Over a robot vacuum's left wheel, this part keeps dirt out of the body and holds the wheel's suspension. Measure from the wheel's centre: x outboard, y back, z up. The wheel is 65 mm across and 23 mm wide, and drops 15 mm. It passes through a 27 × 71 mm opening in the chassis' floor, whose upper face is at z −20.5; the opening's middle is at x −0.7, y 0. Three chassis posts for ST2.9 screws end at z −6.4, at (−35.2, −58.5), (−4.7, −58.5) and (0.3, 41); the first and last have 4.4 mm spigots, 1 mm high. A 4 mm pivot pin lies in open cradles at y −52, z −8.5, x −32 to −8. The wheel's arm, between x −27.7 and −12.2, must stop at z 23.7 near y −9, pushing up with as much as 12 N. A spring pulls forward with 4.8 N at (−19.5, 11, 34). A lever switch, 19.8 × 10.2 × 6.4 mm, lies at z 28 with 2.35 mm holes at x −40.2 and −30.7, y −24.5. The spring's other end is on a peg of the arm's horn, at y −46, z 34; as the wheel drops, the peg swings to y −34.2, z 30.5 and presses the switch's lever. The shell is at z 40.1, but comes down to 36.8 above the wheel's axle. We need 60,000 a year.

One ABS moulding does five jobs here. An arch of 1.8 mm wall covers the wheel with 2.3 mm of room round the tyre, and ends 0.2 mm under the shell. A flat apron at its front caps the pivot pin's cradles with 0.1 mm of play, so the arm needs no fixing of its own.

Inboard, a 1.8 mm deck spans the arm. A small pad under it, 2.5 × 4 mm, is the upper stop. A 4 mm post on the deck takes the spring. The pull acts 7.2 mm above the deck, which gives 34.6 N mm / 6.3 mm³ = 5.5 MPa, and the root has a 0.8 mm radius. Two pegs and two snap hooks hold the switch without screws.

The arm needs a large window in the arch. Its edges lean 3.5°, so the mould's core can shut there without a slide.

CAD program (CadQuery, mm):

```python
"""Left wheel housing. Its origin is on the ground under the robot's middle; the wheel's centre is at (103.7, 2, 32.5)."""

import cadquery as cq
from math import atan2, cos, degrees, hypot, radians, sin, tan

DRAFT = 0.6  # degrees, on all deep walls
SHUT_OFF = 3.5  # degrees, on edges at which the mould's halves shut on each other
CORNER, ROOT = 0.8, 0.5  # radius of inside corners between walls, and at the roots of ribs and bosses
SIDES = (1, -1)  # left, right
CLEAR = 3.2
SMALL_BOSS = 4.8
THIN = 1.6  # wall of cases and covers
SPIGOT = (4.4, 1)  # on a boss, to locate what is screwed to it: diameter and height
FLOOR = 12
R_BUMPER = 150
MODULE = 0.5
PINION_TEETH = 12
FIRST_GEAR = (36, 12)
SECOND_GEAR = (36, 15)
THIRD_GEAR = (35, 16)
OUTPUT_TEETH = 48
WHEEL_Y = 2
WHEEL_D = 65
WHEEL_Z = WHEEL_D / 2
WHEEL_WELL, WELL_X = (27, 71), 103


def step(point, distance, angle):
    """The point at that distance and angle from another."""
    return point[0] + distance * cos(radians(angle)), point[1] + distance * sin(radians(angle))


def centres(teeth, other):
    return MODULE * (teeth + other) / 2


ARM_X = 90
ARM_DEPTH = 14
ARM_COVER = 1.5
ARM_THIRD = step((0, 0), centres(OUTPUT_TEETH, THIRD_GEAR[1]), 130)
ARM_SECOND = step(ARM_THIRD, centres(THIRD_GEAR[0], SECOND_GEAR[1]), 215)
ARM_FIRST = step(ARM_SECOND, centres(SECOND_GEAR[0], FIRST_GEAR[1]), 140)
ARM_MOTOR_ANGLE = 245
ARM_MOTOR = step(ARM_FIRST, centres(FIRST_GEAR[0], PINION_TEETH), ARM_MOTOR_ANGLE)
ARM_ROOM = [(*ARM_MOTOR, 11.7), (*ARM_SECOND, 10), (*ARM_THIRD, 9.85), (*ARM_FIRST, 10)]
ARM_PIVOT, ARM_PEG, ARM_DROP = (-52, -8.5), (-46, 34), 16.5  # degrees: 15 mm at the wheel
PIVOT_Y = WHEEL_Y + ARM_PIVOT[0]
PIVOT_Z = WHEEL_Z + ARM_PIVOT[1]
PIVOT_D = 4
ARM_TOP = WHEEL_Z + ARM_THIRD[1] + ARM_ROOM[2][2] + THIN
HOUSING_SEAT, DECK_Z, DECK_T = PIVOT_Z + PIVOT_D / 2 + 0.1, 57.5, 1.8
ARCH_R, ARCH_WALL = WHEEL_D / 2 + 2.3, 1.8
HOUSING_SCREWS = [(68.5, -56.5), (99, -56.5), (104, 43)]
SPRING_X, SPRING_POST_Y, SPRING_PEG = 84.2, 13, 4
SPRING_Z, SPRING_PEG_Y = WHEEL_Z + ARM_PEG[1], WHEEL_Y + ARM_PEG[0]
PEG_DROPPED = step((PIVOT_Y, PIVOT_Z), hypot(SPRING_PEG_Y - PIVOT_Y, SPRING_Z - PIVOT_Z),
                   degrees(atan2(SPRING_Z - PIVOT_Z, SPRING_PEG_Y - PIVOT_Y)) - ARM_DROP)  # y and z, with the wheel right down
SWITCH_SIZE = (19.8, 10.2, 6.4)
SWITCH_HOLES = 9.5
SWITCH_HOLE_D = 2.35
SWITCH_FACE = 7.3
LEVER_PRESSED = 7.7
SWITCH_HOOK_W = 3.6
DROP_SWITCH, SWITCH_SEAT = (68.3, PEG_DROPPED[0] + SPRING_PEG / 2 + LEVER_PRESSED), DECK_Z + DECK_T + 1.2
SWITCH_Y = DROP_SWITCH[1] - SWITCH_FACE + SWITCH_SIZE[1] / 2


def slab(x0, x1, y0, y1, z, height, taper=0):
    centre = ((x0 + x1) / 2, (y0 + y1) / 2, z)
    return cq.Workplane("XY", origin=centre).rect(x1 - x0, y1 - y0).extrude(height, taper=taper)


def lean(height):
    """What a drafted wall gives way over that height."""
    return abs(height) * tan(radians(DRAFT))


def boss(point, d, root, tip, foot=0):
    """A drafted post, d across at the tip; foot: the radius at its root."""
    wide, narrow = d / 2 + lean(tip - root), d / 2
    profile = cq.Workplane("XZ").moveTo(0, root).lineTo(wide + foot, root)
    if foot:
        profile = profile.radiusArc((wide - lean(foot), root + foot), 1.02 * foot)
    post = profile.lineTo(narrow, tip).lineTo(0, tip).close().revolve(360, (0, 0, 0), (0, 1, 0))
    return post.translate((*point, 0))


def bore(point, d, mouth, end, lead=0.3):
    """The core of a hole, d across behind a lead-in at the mouth."""
    core = (
        cq.Workplane("XZ")
        .polyline([(0, mouth), (d / 2 + lead, mouth), (d / 2, mouth + lead), (d / 2 - lean(end - mouth), end), (0, end)])
        .close()
        .revolve(360, (0, 0, 0), (0, 1, 0))
    )
    return core.translate((*point, 0))


def snap_hook(face, way, root, catch, ramp=0, t=1.3):
    """The outline of a snap arm. Its barb points that way from the face; with a ramp under it, a pull frees it."""
    top = catch + ramp
    points = [(-t, root), (0, root), (0.1, catch), (0.8, top), (0.8, top + 0.4), (-0.1, top + 2), (0.3 - t, top + 2)]
    return [(face + way * x, z) for x, z in points]


def snap_arm(hook, y, width):
    """A snap arm of that outline, which tapers from that width at its root."""
    root, top = hook[0][1], hook[-1][1]
    half, give = width / 2, (top - root) * tan(radians(SHUT_OFF))
    bar = (
        cq.Workplane("YZ")
        .polyline([(y - half, root), (y + half, root), (y + half - give, top), (y - half + give, top)])
        .close()
        .extrude(R_BUMPER, both=True)
    )
    return cq.Workplane("XZ", origin=(0, y, 0)).polyline(hook).close().extrude(width, both=True).intersect(bar)


def wheel_arch(grow):
    """The room round a wheel; grown, the outside of its housing."""
    r, x0, x1 = ARCH_R + grow, WELL_X - WHEEL_WELL[0] / 2 - grow, WELL_X + WHEEL_WELL[0] / 2 + 1.2 + grow
    root = HOUSING_SEAT if grow else FLOOR
    plan = (x0, x1, WHEEL_Y - r - 0.4, WHEEL_Y + r + 0.4, root)
    arch = (
        slab(*plan, WHEEL_Z + r - root, taper=DRAFT)
        .edges(">Z and |X").fillet(r - 1.5)
        .edges("not(<Z or |X)").fillet(CORNER + grow)
    )
    if grow:  # the skirt narrows again, from the feet down to the floor
        skirt = slab(*plan, root - FLOOR, taper=DRAFT).edges("not(<Z or >Z)").fillet(CORNER + grow)
        arch = arch.union(skirt.mirror("XY", (0, 0, root)))
    return arch


ARM_SPAN = ARM_X - ARM_DEPTH - 0.4, ARM_X + ARM_COVER + 2.1  # with its screw heads


def arm_room():
    """Where the arm swings, under the housing's deck."""
    give = (DECK_Z - FLOOR) * tan(radians(SHUT_OFF))
    return slab(52, ARM_SPAN[1] + give, -46, WHEEL_Y + 17 + give, FLOOR, DECK_Z - FLOOR, taper=SHUT_OFF)


def switch_hook(way):
    return snap_hook(DROP_SWITCH[0] - way * (SWITCH_SIZE[0] / 2 + 0.25), way, DECK_Z + DECK_T, SWITCH_SEAT + SWITCH_SIZE[2] + 0.1, t=1.6)


inboard, outboard = ARM_SPAN
(x0, front), (x1, _), (x2, rear) = HOUSING_SCREWS
(x, y), length, deck = DROP_SWITCH, SWITCH_SIZE[0], DECK_Z + DECK_T
pegs = [(x + way * SWITCH_HOLES / 2, y) for way in SIDES]

# Apron that caps the pivot pin, and the rear foot
apron = (
    cq.Workplane("XY", origin=(0, 0, HOUSING_SEAT))
    .polyline([(x0 - 3.5, front - 5.8), (x1 + 6, front - 5.8), (x1 + 6, WHEEL_Y - 35.5),
               (outboard, WHEEL_Y - 35.5), (outboard, PIVOT_Y - 5.5),
               (inboard, PIVOT_Y - 5.5), (inboard, PIVOT_Y + 4), (x0 - 3.5, PIVOT_Y + 4)])
    .close()
    .extrude(2.4)
)
foot_top = HOUSING_SEAT + 2.4
arch_half = ARCH_R + ARCH_WALL + 0.4 - lean(2.4)
roots = (front - 3.4, WHEEL_Y - arch_half, WHEEL_Y + arch_half)
housing = (
    wheel_arch(ARCH_WALL)
    .union(apron)
    .union(slab(x0 - 3, x1 + 3.5, front - 5.4, front - 3.4, foot_top, 6, taper=1))
    .union(slab(x2 - 4.5, x2 + 4.5, WHEEL_Y + 35.5, rear + 3.8, HOUSING_SEAT, 2.4))
    .edges("|X")
    .filter(lambda e: abs(e.Center().z - foot_top) < 0.01 and any(abs(e.Center().y - at) < 0.05 for at in roots))
    .fillet(ROOT)
    .cut(wheel_arch(0))
    .cut(arm_room())
    .cut(slab(ARM_X - 4, ARM_X + 0.6, -30, -24.8, DECK_Z, 3))  # clears the horn
)

# Deck over the arm: its upper stop, the spring's post, and the pegs and hooks of the switch
housing = (
    housing
    .union(slab(ARM_X - 18, ARM_X - 1.2, y + 2, SPRING_POST_Y + 4, DECK_Z, DECK_T))
    .union(slab(x - length / 2 - 2.5, x + length / 2 + 2.5, y - 6, y + 10, DECK_Z, DECK_T))
    .union(slab(ARM_X - 4, ARM_X - 1.5, WHEEL_Y + ARM_THIRD[0] - 1, WHEEL_Y + ARM_THIRD[0] + 3, ARM_TOP, DECK_Z - ARM_TOP))
    .union(boss((SPRING_X, SPRING_POST_Y), SPRING_PEG, deck, SPRING_Z + 4, CORNER))
)
for peg in pegs:
    housing = housing.union(boss(peg, SMALL_BOSS, deck, SWITCH_SEAT))
    housing = housing.union(boss(peg, SWITCH_HOLE_D - 0.15, SWITCH_SEAT, SWITCH_SEAT + 3))
housing = housing.cut(
    cq.Workplane("XY", origin=(0, 0, DECK_Z))
    .pushPoints([(x + way * (length / 2 - 0.75), SWITCH_Y) for way in SIDES])
    .rect(2, SWITCH_HOOK_W)
    .extrude(DECK_T)
)
for way in SIDES:
    housing = housing.union(snap_arm(switch_hook(way), SWITCH_Y, SWITCH_HOOK_W))
housing = housing.cut(
    cq.Workplane("XY", origin=(0, 0, HOUSING_SEAT)).pushPoints(HOUSING_SCREWS).circle(CLEAR / 2).extrude(2.4)
)
for screw in HOUSING_SCREWS[::2]:
    housing = housing.cut(bore(screw, SPIGOT[0] + 0.2, HOUSING_SEAT, HOUSING_SEAT + SPIGOT[1] + 0.1, lead=0.2))

result = housing
```
